To measure travel, a light beam must be broken four times in each turn of a motor's plain 2 mm rear shaft, which runs at up to 12,000 rpm. The sensor's slot is 5 mm wide, from 3.5 mm short of the shaft's end to 1.5 mm beyond it; its floor lies 6.9 mm from the shaft's axis, and the beam, about 2 mm long in the direction of turning and 0.5 mm across it, lies between 5.1 and 6.2 mm from the axis. The part has to hold on the shaft without glue, in a dusty room, and 4,000 are made a year.

Four blades and four equal gaps of 45 degrees break the beam four times a turn. At the beam they are about 4.4 mm wide, against its 2 mm, so each blade covers it fully.

The blades reach from a 7.6 mm web to 13.4 mm in diameter. That covers the beam's whole band and stays inside the slot's floor. They are 1.2 mm thick and flush with the shaft's end, which leaves 1.5 mm to the slot's nearer wall.

Black acetal blocks the light, and one small injection moulding makes blades and hub together. The hub has 1 degree of draft.

For the grip, the bore is 2.3 mm with three ribs that leave 1.8 mm between them. The 2 mm shaft crushes the ribs, so the fit doesn't hang on a close bore tolerance. A countersink on the hub's side leads the shaft in.

The part in build123d (millimetres):

```python
"""Encoder vane. Blades on z = 0, flush with the end of the shaft; the hub, towards the motor, turns within the interrupter's slot too."""

from math import cos, radians, sin, tan
from build123d import *

LEAD_IN = 0.3
ROTOR_D = 2
VANE_D, VANE_T, VANE_BLADES, VANE_WEB_D = 13.4, 1.2, 4, 7.6
VANE_HUB_D, VANE_HUB_L, VANE_BORE, DRAFT = 5, 2.6, 2.3, 1
VANE_RIBS, VANE_GRIP = 3, 0.2  # crush ribs in the bore, and their interference on the 2 mm rotor shaft
ON_BASE = (Align.CENTER, Align.CENTER, Align.MIN)


def polar(radius, angle):
    return Vector(radius * cos(radians(angle)), radius * sin(radians(angle)))


with BuildPart() as vane:
    with BuildSketch():
        Circle(VANE_D / 2)
        with PolarLocations(0, VANE_BLADES, 180 / VANE_BLADES):
            Polygon((0, 0), polar(VANE_D, -90 / VANE_BLADES), polar(VANE_D, 90 / VANE_BLADES), align=None, mode=Mode.SUBTRACT)
        Circle(VANE_WEB_D / 2)
    extrude(amount=VANE_T)
    with Locations((0, 0, VANE_T)):
        Cone(VANE_HUB_D / 2, VANE_HUB_D / 2 - (VANE_HUB_L - VANE_T) * tan(radians(DRAFT)), VANE_HUB_L - VANE_T, align=ON_BASE)
    with BuildSketch():
        Circle(VANE_BORE / 2)
        with PolarLocations(VANE_BORE / 2, VANE_RIBS):
            Circle((VANE_BORE - ROTOR_D + VANE_GRIP) / 2, mode=Mode.SUBTRACT)
    extrude(amount=VANE_HUB_L, mode=Mode.SUBTRACT)
    with Locations((0, 0, VANE_HUB_L)):
        CounterSinkHole(ROTOR_D / 2 - VANE_GRIP, VANE_BORE / 2 + LEAD_IN / 2, counter_sink_angle=90)

result = vane.part
```
